The lower half of a toy quadcopter's folding arm holds the motor and is also the landing leg. Datum: hinge axis at x = y = 0, x outward along the arm, z from the ground, mm.

- Hinge post 5.4; cheek below at z = 27.9. A groove in it, 0.7 deep and 4.9 to 6.95 from the hinge, has one full-height ridge just short of open and one just short of stowed. The arm must click over both.
- Open stop: wall at x = -5, y = -6.4 to -7.9.
- Upper half: 1.1 walls, meets it at z = 29.1. Outline: arm 14.6 wide; oval 28.4 x 25.8 round x = 47; 7 radius round x = 35.45. It takes screws from below at x = 21 (1.2) and 59.15 (1.7). Its boss for the first ends at z = 30.2, and its eye round the post is 7.8 across. Slots in its roof pass air.
- Motor 8.5 x 20 at x = 35.45, base z = 11.5; two 0.8 leads leave its base. It needs air.
- Bearing 5 x 2.5 at x = 47, from z = 25. The rotor's 2 shaft, which carries a gear wheel above the bearing, ends at z = 23.5.
- Soft foot: 4.2 stem, shoulder at z = 3.8, grips a 1.1 floor.
- Landing: 15 N upward.
- 200,000 a year.

The landing load comes up under the motor, so the motor's sleeve itself becomes the leg, 10.7 mm across at its foot, and a bowl blends it into the arm. One ABS injection moulding does all of this.

Three lands 1.2 mm wide grip the can 0.1 mm tight, and ledges at their feet set its height. Narrow lands crush a little, where a full bore would have to be exact. A duct beside the bore brings the leads up. Two windows in the sleeve and three slots in each side of the bowl let air past the can.

The click comes from a tongue cut in the floor, 12.7 mm long, 8 wide and 1.7 thick. Its tooth hangs 0.7 mm down and must lift 0.6 mm over a ridge. That strains the root by 3 x 1.7 x 0.6 / (2 x 11.85²) = 1.1 %, which ABS stands repeatedly. A lip 2.2 mm high locates the upper half and stiffens the floor round the tongue.

CAD program (FreeCAD, mm):

```python
"""Pod bowl A."""

import math
import FreeCAD as App
import Part
from FreeCAD import Vector

ARM_LENGTH = 47  # hinge to rotor
WALL, THIN_WALL, RIB = 1.2, 1.1, 1.0  # web from motor to bearing; walls; ribs
DRAFT, RIB_DRAFT = 1.0, 0.6
PLAY = 0.2  # between mouldings that move
CLEARANCE = 1.9
HEAD_ROOM = 3.6
SMALL_CLEARANCE = 1.4
SMALL_HEAD_ROOM = 2.7
SPLIT = 35  # underside of the cheek above the arm
CHEEK = 27.9
POST_D = 5.4
DETENT_IN = 5.2
DETENT_OUT = 6.7
DETENT_HEIGHT = 0.7
TONGUE_TIP = 5.1
TONGUE_ROOT = 17.8
TONGUE_HALF = 4
TONGUE_THICKNESS = 1.7
TONGUE_SLOT = 0.8
ARM_HALF, ARM_HEEL = 7.3, 5  # the heel is the square corner that stops the open arm
ARM_BOTTOM, ARM_TOP = CHEEK + PLAY / 2, SPLIT - PLAY / 2
SEAM = ARM_BOTTOM + THIN_WALL
EYE_BORE = POST_D + PLAY
EYE_D = 7.8
LIP = 2.2
POD_A, POD_B, LOBE_R = 14.2, 12.9, 7
COLLAR_D = 7.2
BOWL = [(ARM_BOTTOM, POD_A - 0.1, 0.1 - POD_A, POD_B - 0.1), (24, 12.4, -13.9, 12.1), (19, 8, -13.6, 10.2), (15, 2.2, -13.2, 7.5), (12, -3.2, -12.8, 5), (9, -7, -12.4, 2.6)]
BOWL_VENTS = [(-8.2, 19, 23.5), (-5.9, 16.5, 22.5), (-3.6, 17.5, 21.5)]  # (x from the rotor axis, lower end, upper end)
VENT = 1.1
LEG_D = 10.7
FOOT_HEIGHT = 3.8
DUCT_BOTTOM, SCREW_TUBE_D, SCREW_TUBE_BOTTOM = 7.5, 5.5, 24
FOOT_STEM = 4
SLEEVE_TOP, LEG_BORE, DUCT_HALF, DUCT_DEPTH = 30.5, 8.6, 0.95, 5.15
MOTOR_LAND, SLEEVE_POST = 1.2, 2.8  # widths of the lands that grip the motor, and of the post between the sleeve's windows
ARM_SCREW_X, ARM_SCREW_SEAT, POD_SCREW_X = 21, 29.1, ARM_LENGTH + 12.15
MODULE = 0.3
PINION_TEETH = 11
GEAR_TEETH = 66
MOTOR_X = ARM_LENGTH - MODULE * (PINION_TEETH + GEAR_TEETH) / 2
MOTOR_D = 8.5
MOTOR_BASE = 11.5
BEARING_D = 5
BEARING_WIDTH = 2.5
LOWER_BEARING = 25
LOWER_SEAT_TOP = LOWER_BEARING + BEARING_WIDTH
GRIP, CRUSH = 0.04, 0.1  # interference of press fits in plastic, and over the lands round a motor


def slope(degrees):
    return math.tan(math.radians(degrees))


def turned(profile, at=(0, 0)):
    """Revolves (r, z) points about the vertical through at."""
    points = [Vector(at[0] + r, at[1], z) for r, z in profile]
    section = Part.Face(Part.makePolygon(points + points[:1]))
    return section.revolve(Vector(at[0], at[1], 0), Vector(0, 0, 1), 360)


def post(at, d, tip, root, draft=RIB_DRAFT):
    """A round boss or cored hole: d across at the height tip, and wider by its draft at the height root."""
    return turned([(0, tip), (d / 2, tip), (d / 2 + abs(root - tip) * slope(draft), root), (0, root)], at)


def rib_plan(xs, ys, z, more=0.0):
    x1, x2 = min(xs) - more, max(xs) + more
    y1, y2 = min(ys) - more, max(ys) + more
    return Part.makePolygon([Vector(x1, y1, z), Vector(x2, y1, z), Vector(x2, y2, z), Vector(x1, y2, z), Vector(x1, y1, z)])


def rib(xs, ys, tip, root, draft=RIB_DRAFT):
    """A rib or pocket that spans xs and ys at the height tip, and is wider by its draft at the height root."""
    return Part.makeLoft([rib_plan(xs, ys, tip), rib_plan(xs, ys, root, abs(root - tip) * slope(draft))], True, True)


def walled(rows, wall, signs):
    """Rows whose sizes are moved inward by wall, square to the surface. signs: +1 where a size shrinks, -1 where it grows, 0 where it stays."""
    out = []
    for k, row in enumerate(rows):
        before, after = rows[max(k - 1, 0)], rows[min(k + 1, len(rows) - 1)]
        lean = [math.hypot(1, (b - a) / (after[0] - before[0])) for a, b in zip(before, after)]
        out.append([row[0], *(v - sign * wall * f for v, sign, f in zip(row[1:], signs, lean[1:]))])
    return out


def arm_plan(z, inset=0.0):
    half, heel, end = ARM_HALF - inset, ARM_HEEL - inset, ARM_LENGTH - 5
    meet = -math.sqrt(half**2 - heel**2)
    eye = Part.Arc(Vector(0, half, z), Vector(-half, 0, z), Vector(-heel, meet, z)).toShape()
    sides = Part.makePolygon([Vector(-heel, meet, z), Vector(-heel, -half, z), Vector(end, -half, z), Vector(end, half, z), Vector(0, half, z)])
    return Part.Wire([eye] + sides.Edges)


def pod_plan(z, inset=0.0):
    """The pear-shaped gear case: an ellipse round the wheel that flows into a lobe over the motor."""
    a, b, r = POD_A - inset, POD_B - inset, LOBE_R - inset
    leave, meet = math.radians(131), math.radians(103)
    on_case = Vector(ARM_LENGTH + a * math.cos(leave), b * math.sin(leave), z)
    on_lobe = Vector(MOTOR_X + r * math.cos(meet), r * math.sin(meet), z)
    case = Part.ArcOfEllipse(Part.Ellipse(Vector(ARM_LENGTH, 0, z), a, b), -leave, leave).toShape()
    curve = Part.BSplineCurve()
    curve.interpolate(
        Points=[on_case, on_lobe],
        InitialTangent=Vector(-a * math.sin(leave), b * math.cos(leave), 0),
        FinalTangent=Vector(-math.sin(meet), math.cos(meet), 0),
    )
    flank = curve.toShape()
    lobe = Part.Arc(on_lobe, Vector(MOTOR_X - r, 0, z), Vector(on_lobe.x, -on_lobe.y, z)).toShape()
    return Part.Wire([case, flank, lobe, flank.mirror(Vector(0, 0, 0), Vector(0, 1, 0))])


def bowl(wall=0.0):
    """The bowl under the gear case, which leans into the leg."""
    rows = walled(BOWL, wall, (1, -1, 1))
    if wall:
        rows[0] = [SEAM + 0.5, POD_A - wall, wall - POD_A, POD_B - wall]
        rows = rows[:-1]
    sections = []
    for z, outboard, inboard, half in rows:
        centre = Vector(ARM_LENGTH + (outboard + inboard) / 2, 0, z)
        length = (outboard - inboard) / 2
        if length >= half:
            major, minor = Vector(length, 0, 0), Vector(0, half, 0)
        else:
            major, minor = Vector(0, half, 0), Vector(-length, 0, 0)
        sections.append(Part.Wire(Part.Ellipse(centre + major, centre + minor, centre).toShape()))
    return Part.makeLoft(sections, True, False, False, 8)


def leg_bore():
    """The bore in the motor's sleeve, with the duct for its leads."""
    bore = post((MOTOR_X, 0), LEG_BORE, FOOT_HEIGHT + THIN_WALL, SLEEVE_TOP + 1, 0.55)
    duct = rib((MOTOR_X - DUCT_DEPTH, MOTOR_X), (-DUCT_HALF, DUCT_HALF), DUCT_BOTTOM + THIN_WALL, SLEEVE_TOP + 1, 0.55)
    return bore.fuse(duct)


def bowl_screw_pockets():
    """Room for the two screw heads under the arm."""
    return [
        post((ARM_SCREW_X, 0), SMALL_HEAD_ROOM, ARM_SCREW_SEAT, ARM_BOTTOM - 1, 0),
        post((POD_SCREW_X, 0), HEAD_ROOM, ARM_BOTTOM - 0.1, BOWL[-1][0]),
    ]


def tongue(z, root, height, more=0.0):
    """The detent's tongue from its tip to root, grown by more."""
    tip, half = TONGUE_TIP - more, TONGUE_HALF + more
    body = Part.makeBox(root - tip, 2 * half, height, Vector(tip, -half, z))
    corners = [e for e in body.Edges if e.BoundBox.XMax < tip + 0.01 and e.BoundBox.ZLength > height / 2]
    return body.makeFillet(0.9 + more, corners)


def bowl_vents(side):
    vents = []
    y, r = side * 5.4, VENT / 2
    for from_rotor, low, high in BOWL_VENTS:
        x = ARM_LENGTH + from_rotor
        a, b = Vector(x + r, y, high - r), Vector(x - r, y, high - r)
        c, d = Vector(x - r, y, low + r), Vector(x + r, y, low + r)
        slot = Part.Wire([
            Part.Arc(a, Vector(x, y, high), b).toShape(),
            Part.LineSegment(b, c).toShape(),
            Part.Arc(c, Vector(x, y, low), d).toShape(),
            Part.LineSegment(d, a).toShape(),
        ])
        vents.append(Part.Face(slot).extrude(Vector(0, side * 14, 0)))
    return vents


def make_bowl_a():
    """The arm's floor with its detent tongue, the bowl and the leg."""
    rotor, motor, bottom = (ARM_LENGTH, 0), (MOTOR_X, 0), BOWL[-1][0]

    # sleeve, bearing boss and ribs
    standing = post(motor, LEG_D + 0.3, SLEEVE_TOP, bottom - 1)
    for side in (1, -1):  # two windows bare the motor to the air that passes from the cover's slots to the bowl's vents
        standing = standing.cut(rib((MOTOR_X + 0.4, MOTOR_X + 8), (side * (SLEEVE_POST / 2 + 0.25), side * 8), bottom - 1, SLEEVE_TOP))
    ribs = [
        post(rotor, COLLAR_D, LOWER_SEAT_TOP, bottom - 1),
        post((POD_SCREW_X, 0), SCREW_TUBE_D, SEAM, bottom - 1),
        rib((MOTOR_X, ARM_LENGTH), (-WALL / 2, WALL / 2), LOWER_SEAT_TOP - 0.5, bottom - 1),
        rib((ARM_LENGTH, POD_SCREW_X), (-RIB / 2, RIB / 2), LOWER_BEARING, bottom - 1),
        rib((MOTOR_X - DUCT_DEPTH - RIB - 0.25, MOTOR_X), (-DUCT_HALF - RIB - 0.25, DUCT_HALF + RIB + 0.25), SLEEVE_TOP, ARM_BOTTOM + 0.5),
    ]
    for side in (1, -1):
        for x, y in ((ARM_LENGTH - 1.2, 9.6), (ARM_LENGTH + 7, 8.2)):
            ribs.append(rib((x, x + RIB), (side * y, side * 14), SEAM + 1.2, bottom - 1))
    standing = standing.fuse(ribs)

    # these ribs stand proud of the seam and centre the cover
    lugs = standing.common(Part.Face(pod_plan(SEAM, THIN_WALL + 0.08)).extrude(Vector(0, 0, 2)))

    # it locates the arm's top, and stiffens the floor round the eye and the tongue
    outside, inside, lean = THIN_WALL + 0.1, 2 * THIN_WALL + 0.1, LIP * slope(DRAFT)
    lip = Part.makeLoft([arm_plan(SEAM, outside), arm_plan(SEAM + LIP, outside + lean)], True, True)
    lip = lip.cut([
        rib((2.5, ARM_LENGTH), (inside - ARM_HALF, ARM_HALF - inside), SEAM, SEAM + LIP, DRAFT),
        post((0, 0), EYE_D + PLAY, SEAM, SEAM + LIP, 2 * DRAFT),
        Part.makeBox(ARM_LENGTH - MOTOR_X + 6, 2 * ARM_HALF, ARM_TOP - SEAM, Vector(MOTOR_X - 6, -ARM_HALF, SEAM)),
    ])

    # it grips the motor, and its foot is the motor's stop
    seat = (MOTOR_D - CRUSH) / 2
    crush_rib = rib((seat - 0.1, seat + 0.7), (-MOTOR_LAND / 2, MOTOR_LAND / 2), SLEEVE_TOP - 0.3, MOTOR_BASE - 0.5)
    crush_rib = crush_rib.cut(turned([(0, 0), (seat, 0), (seat, SLEEVE_TOP - 1.5), (seat + 0.6, SLEEVE_TOP), (0, SLEEVE_TOP)]))
    crush_rib = crush_rib.fuse(rib((3, seat + 0.7), (-MOTOR_LAND / 2 - 0.25, MOTOR_LAND / 2 + 0.25), MOTOR_BASE, FOOT_HEIGHT + 0.5))
    crush_ribs = [crush_rib.rotated(Vector(0, 0, 0), Vector(0, 0, 1), angle).translated(Vector(MOTOR_X, 0, 0)) for angle in (0, 120, 240)]

    pod = Part.Face(arm_plan(ARM_BOTTOM)).extrude(Vector(0, 0, THIN_WALL))
    lean = (ARM_BOTTOM - FOOT_HEIGHT) * slope(RIB_DRAFT)
    pod = pod.fuse([
        Part.Face(pod_plan(ARM_BOTTOM)).extrude(Vector(0, 0, THIN_WALL)),
        bowl(),
        turned([(0, FOOT_HEIGHT), (LEG_D / 2 - 0.6, FOOT_HEIGHT), (LEG_D / 2, FOOT_HEIGHT + 0.8), (LEG_D / 2 + lean, ARM_BOTTOM), (0, ARM_BOTTOM)], motor),
        rib((MOTOR_X - DUCT_DEPTH - RIB, MOTOR_X), (-DUCT_HALF - RIB, DUCT_HALF + RIB), DUCT_BOTTOM, ARM_BOTTOM),
        post((POD_SCREW_X, 0), SCREW_TUBE_D, SCREW_TUBE_BOTTOM, SEAM),
    ])
    pod = pod.cut(bowl(THIN_WALL).cut(standing))
    pod = pod.fuse([
        lugs,
        tongue(SEAM, ARM_SCREW_X + 1, TONGUE_THICKNESS - THIN_WALL),
        post((ARM_SCREW_X, 0), SMALL_HEAD_ROOM + 2 * THIN_WALL, ARM_SCREW_SEAT + THIN_WALL, SEAM - 0.5, DRAFT),
        lip,
    ])
    pod = pod.cut([leg_bore().cut(crush_ribs)] + bowl_screw_pockets() + bowl_vents(1) + bowl_vents(-1))
    seat = (BEARING_D - GRIP) / 2
    pod = pod.cut([
        turned([(0, 17), (2, 17), (2.1, LOWER_BEARING), (seat, LOWER_BEARING), (seat, LOWER_SEAT_TOP - 0.3), (seat + 0.3, LOWER_SEAT_TOP), (0, LOWER_SEAT_TOP)], rotor),
        post(motor, FOOT_STEM, FOOT_HEIGHT, FOOT_HEIGHT + 2, 0),
        Part.makeCylinder(EYE_BORE / 2 + 0.05, 4, Vector(0, 0, ARM_BOTTOM - 0.5)),
        Part.makeCylinder(SMALL_CLEARANCE / 2, 4, Vector(ARM_SCREW_X, 0, ARM_BOTTOM - 0.5)),
        Part.makeCylinder(CLEARANCE / 2, 4, Vector(POD_SCREW_X, 0, ARM_BOTTOM - 0.5)),
    ])
    pod = pod.cut(tongue(ARM_BOTTOM, TONGUE_ROOT, 3, TONGUE_SLOT).cut(tongue(ARM_BOTTOM, TONGUE_ROOT, 3)))

    # the detent's tooth
    tooth = Part.makePolygon([
        Vector(DETENT_IN, -DETENT_HEIGHT - 0.1, ARM_BOTTOM),
        Vector(DETENT_IN, -0.1, ARM_BOTTOM - DETENT_HEIGHT),
        Vector(DETENT_IN, 0.1, ARM_BOTTOM - DETENT_HEIGHT),
        Vector(DETENT_IN, DETENT_HEIGHT + 0.1, ARM_BOTTOM),
        Vector(DETENT_IN, -DETENT_HEIGHT - 0.1, ARM_BOTTOM),
    ])
    pod = pod.fuse(Part.Face(tooth).extrude(Vector(DETENT_OUT - DETENT_IN, 0, 0)))
    return pod.removeSplitter()


result = make_bowl_a()
Part.show(result)
```
